At the top of a wall-climbing robot one post joins the frame's arm to a foot's lift cylinder, and also holds the safety rope.

Datum: the middle of the joint on the arm's face; x outward along the arm, y across it, z away from it.
- The arm is 70 mm wide. M6 screws come through it at y = ±20 mm; 4 mm dowels at y = ±8 mm stand 8 mm proud.
- The cylinder's flat back lies at x = 10 mm, with M4 threads 10 mm deep at (y, z) = (±28, 12), (0, 30) and (0, 58).
- The cylinder pulls with up to 375 N along z, at x = 22 mm.
- Rope eye: M8 with 13 mm of thread, at z = 36 mm on the −y side. Its ring, 23 mm out, takes 1,500 N along x in a fall.
- A like thread on the +y side holds a light hook.
- A weight plate begins at x = −39 mm.
- Spray; two a year.

The rope sets the strength here, the cylinder the shape. I mill a block of 6061-T6, 20 mm thick, 70 mm wide and 70 mm high.

Two pockets, 17 mm deep, lighten it from the back and leave a 3 mm floor against the cylinder. They start 25 mm up, above the M6 threads. A 12 mm rib between them carries the two middle cylinder screws, and 14 mm of solid wall on each side takes the eyes' 13 mm threads. All four M4 heads are sunk in the back.

In a fall 1,500 N act 58 mm from the middle and twist the foot with 87 N m. The dowels are 16 mm apart, so without friction the twist puts 5.4 kN on each; with its half of the pull, the one nearer the eye would see 6.2 kN, too much for a 4 mm pin. The pull also acts 36 mm above the arm and tips the post with 54 N m, or some 2.7 kN in each M6 screw. Both screws, with 15.6 mm in the thread, must be tightened fully so that friction takes a share. Should a pin still give, the screws come up against their clearance holes, 40 mm apart, and take at most 2.9 kN each sideways. With the tipping load that makes some 290 MPa, and A2-70 screws yield at 450 MPa, so the post stays on the arm. I would proof-load this joint before any climb.

The model, in build123d:

```python
"""Anchor post."""

import math
from functools import cache
from build123d import *

UP, DOWN = (Align.CENTER, Align.CENTER, Align.MIN), (Align.CENTER, Align.CENTER, Align.MAX)
PITCH = {3: 0.5, 4: 0.7, 5: 0.8, 6: 1, 8: 1.25, 9.73: 0.907, 10: 1.25, 12: 1.5, 13.16: 1.337, 16: 1.5, 20: 1.5, 22: 1.5}
CORE = {3: 2.5, 4: 3.3, 5: 4.2, 6: 5, 8: 6.8, 9.73: 8.8, 12: 10.5, 13.16: 11.8, 16: 14.5, 20: 18.5}  # tap drills
CLEAR = {3: 3.4, 4: 4.5, 5: 5.5, 6: 6.6, 22: 22.3}  # ISO 273, except the last, which this part doesn't use
SINK = {4: (8, 4.4), 6: (11, 6.5)}  # counterbores for ISO 4762: diameter, depth
LEAD_IN = 0.3
ARM_W = 70
ARM_L = 363
POCKET_R = 6
POST_T, POST_L, POST_CORNER = 20, 70, 6
POST_R = ARM_L - POST_T / 2
POST_SCREW_Y = 20
POST_DOWEL_Y = 8
DOWEL_D = 4
POST_TAP = 18
DOWEL_DEPTH = 8
POST_POCKET, POST_POCKET_Y, POST_POCKET_Z, POST_POCKET_DEPTH = (15, 40), 13.5, 45, 17  # one on each side of a rib
ANCHOR_Z, ANCHOR_D = 36, 8
POST_HOLES = [(-28, 12), (28, 12), (0, 30), (0, 58)]


def bore(d, depth):
    Cylinder(d / 2, depth, align=DOWN, mode=Mode.SUBTRACT)


def seat(d, depth, lead_in=LEAD_IN):
    """A bore that takes another piece."""
    bore(d, depth)
    Cone(d / 2, d / 2 + lead_in, lead_in, align=DOWN, mode=Mode.SUBTRACT)


def drilled_depth(d, depth):
    """How far the tap drill goes for a blind thread."""
    return depth + math.ceil(2.5 * PITCH[d])


def tapped(d, depth):
    bore(d, depth)
    bore(CORE[d], drilled_depth(d, depth))


def counterbored(d, depth):
    bore(CLEAR[d], depth)
    bore(*SINK[d])


def facing(point, normal):
    """A place on a face: holes made there go in against the normal."""
    return Plane(point, z_dir=normal).location


TIP_SCREWS, TIP_DOWELS = ([(POST_R, -y), (POST_R, y)] for y in (POST_SCREW_Y, POST_DOWEL_Y))


@cache
def make_post():
    """Stands on the arm's tip at z = 0; the lift cylinder lies on its +x face."""
    with BuildPart() as post:
        Box(POST_T, ARM_W, POST_L, align=UP)
        fillet(post.edges().filter_by(Axis.X).group_by(Axis.Z)[-1], POST_CORNER)
        with BuildSketch(Plane.YZ.offset(-POST_T / 2)):
            with Locations((-POST_POCKET_Y, POST_POCKET_Z), (POST_POCKET_Y, POST_POCKET_Z)):
                RectangleRounded(*POST_POCKET, POCKET_R)
        extrude(amount=POST_POCKET_DEPTH, mode=Mode.SUBTRACT)
        with Locations(*[facing((-POST_T / 2, y, z), (-1, 0, 0)) for y, z in POST_HOLES]):
            counterbored(4, POST_T)
        with Locations(*[facing((0, y, 0), (0, 0, -1)) for _, y in TIP_SCREWS]):
            tapped(6, POST_TAP)
        with Locations(*[facing((0, y, 0), (0, 0, -1)) for _, y in TIP_DOWELS]):
            seat(DOWEL_D, DOWEL_DEPTH + 1)
    return post.part


@cache
def make_anchor_post():
    """The top post also takes two eyes: at -y for the safety rope, at +y for the snap hook."""
    with BuildPart() as post:
        add(make_post())
        with Locations(*[facing((0, side * ARM_W / 2, ANCHOR_Z), (0, side, 0)) for side in (-1, 1)]):
            bore(ANCHOR_D, ARM_W / 2 - POST_POCKET_Y)
    return post.part


result = make_anchor_post()
```
